The hub carries a robot's arm in its shoulder bearings and turns it. All positions are measured outward along the axis from the robot's middle.

Two ball bearings of 10 bore occupy 34.3 to 38.3 and 42.5 to 46.5; their inner rings are 11.6 outside. At the inner end a driver meets the hub at 34.2, with a tenon 4.9 wide and 2 high and a nose 4.8 thick that ends at 40.5. An M2.5 screw through the whole hub draws the two together. The housing wall, from 47.2 to 49, has a hole of 13; beyond it lies a pocket of 20.

The arm's inner face is at 55.5. It has a centring hole of 8, 1.8 deep, and four M2 screws on a circle of 13, which reach in to 51.1.

Stall torque is 0.45 N m. A knock on the wheel bends the hub with 2.5 N m. Two per robot, 2,000 a year.

Bending governs. At the outer bearing the shaft is 10 mm thick with a 2.8 mm hole: 2,535 N mm / 97.6 mm³ = 26 MPa, easy for 6061 aluminium. It is turned, so the journal is one true cylinder under both bearings; the slot is milled and the threads are tapped afterwards.

The journal runs from 34.2 to 46.5. There a step to 11.4 mm stops the outer bearing's inner ring without touching its shield, and passes the housing's hole with 0.8 mm to spare.

A 17.5 mm flange from 50 to 55.5 gives the arm a broad seat. It stays 1 mm clear of the pocket's floor, and its thickness gives the M2 screws 4.4 mm of thread. A pilot of 7.96 mm, 1.5 mm high, centres the arm.

At the inner end, a slot of 5 × 2.2 mm takes the tenon and a bore of 4.9 mm the nose, both deeper than what enters, so the end faces meet first.

The part in build123d (millimetres):

```python
"""Hub."""

import math
from build123d import *

def sin(a):
    return math.sin(math.radians(a))


def cos(a):
    return math.cos(math.radians(a))


ON_BASE = (Align.CENTER, Align.CENTER, Align.MIN)
LEG_Z = 55.5
BOLT_CIRCLE = 13
HUB_D, HUB_Z, NECK_D, HUB_PILOT, PILOT_L = 17.5, 50, 11.4, 8, 1.5
BIG_BEARING = (10, 15, 4)
BIG_FLANGE = (16.5, 0.8)
BLOCK_FLOOR = 35.1
BLOCK_OUT = 45.7
BEARINGS_IN, BEARINGS_OUT, HUB_PLAY = BLOCK_FLOOR - BIG_FLANGE[1], BLOCK_OUT + BIG_FLANGE[1], 0.1
HUB_END = BEARINGS_IN - HUB_PLAY
TENON_W, TENON_L, NOSE_D, NOSE_END = 5, 2, 4.8, 40.5


def turned(profile):
    """A solid of revolution about z from (radius, z) corners."""
    with BuildPart() as part:
        with BuildSketch(Plane.XZ):
            with BuildLine():
                Polyline(*profile, close=True)
            make_face()
        revolve(axis=Axis.Z)
    return part.part


BOLTS = [(BOLT_CIRCLE / 2 * cos(a), BOLT_CIRCLE / 2 * sin(a)) for a in range(0, 360, 90)]
JOURNAL_R, PILOT_R, SLOT_L, NOSE_HOLE = BIG_BEARING[0] / 2 - 0.005, HUB_PILOT / 2 - 0.02, TENON_L + 0.2, (NOSE_D + 0.1, NOSE_END + 0.5)
HUB_INNER = [(JOURNAL_R - 0.4, HUB_END), (JOURNAL_R, HUB_END + 0.4), (JOURNAL_R, BEARINGS_OUT), (NECK_D / 2, BEARINGS_OUT), (NECK_D / 2, HUB_Z), (HUB_D / 2 - 0.3, HUB_Z), (HUB_D / 2, HUB_Z + 0.3)]
HUB_OUTER = [(PILOT_R - 0.3, LEG_Z + PILOT_L), (PILOT_R, LEG_Z + PILOT_L - 0.3), (PILOT_R, LEG_Z), (HUB_D / 2 - 0.3, LEG_Z), (HUB_D / 2, LEG_Z - 0.3)]

with BuildPart() as part:
    add(turned([(1.4, HUB_END), *HUB_INNER, *HUB_OUTER[::-1], (1.4, LEG_Z + PILOT_L)]))
    with Locations((0, 0, HUB_END)):
        Cylinder(NOSE_HOLE[0] / 2, NOSE_HOLE[1] - HUB_END, align=ON_BASE, mode=Mode.SUBTRACT)
        Box(HUB_D, TENON_W, SLOT_L, align=ON_BASE, mode=Mode.SUBTRACT)
    chamfer(part.edges().filter_by(Axis.X).group_by(Axis.Z)[0], 0.3)
    with Locations(*[(x, y, HUB_Z) for x, y in BOLTS]):
        Cylinder(1, LEG_Z - HUB_Z, align=ON_BASE, mode=Mode.SUBTRACT)

result = part.part
```
